A hand latch on a pool robot swings through 52.5° on two short hinges, and each hinge needs a pin. From outside to inside the pin crosses a plastic cheek of the latch, 3 mm thick with a 2.95 mm hole; a 0.3 mm gap; a fixed ear of the body, 4 mm thick with a 3.2 mm hole; another 0.3 mm gap; and a second 3 mm cheek like the first. It goes in from outside and must stay there for the life of the robot. The shut latch pulls on it with 20 N. It is under chlorinated water for much of the summer. With four per robot, the yearly number is 120,000.

At 120,000 a year, a short pin with one head is cold headed from wire with hardly any waste. Grade 316 stands up to chlorinated water.

The diameter is 3 mm. It presses into the cheeks' 2.95 mm holes and turns in the ear's 3.2 mm hole, so the pin moves with the latch. The head, 4.4 mm across and 1 mm high, stops it against the outer cheek.

The stack is 3 + 0.3 + 4 + 0.3 + 3 = 10.6 mm. The pin is 11 mm long under the head, so it reaches through both cheeks. A chamfer at its tip, 0.4 × 0.6 mm, finds the second hole.

Taken as a beam between the middles of the cheeks, the pin bends with 20 × 7.6/4 = 38 N mm. That gives 38/(π × 3³/32) = 14 MPa, far below what the steel bears.

The part in OpenSCAD (millimetres):

```openscad
// Hinge pin.

$fn = 96;

HINGE_D = 3;
HINGE_L = 11;
HINGE_HEAD = [4.4, 1];  // diameter, height

// A half section (r, z), spun about z.
module turned(points) {
    rotate_extrude()
        polygon(points);
}

function pin_profile(length, d, head_size) =
    let (r = d / 2, head = head_size[0] / 2, high = head_size[1])
    [
        [0, -length],
        [r - 0.4, -length],
        [r, 0.6 - length],
        [r, 0],
        [head - 0.3, 0],
        [head, 0.3],
        [head, high - 0.4],
        [head - 0.4, high],
        [0, high]
    ];

turned(pin_profile(HINGE_L, HINGE_D, HINGE_HEAD));
```
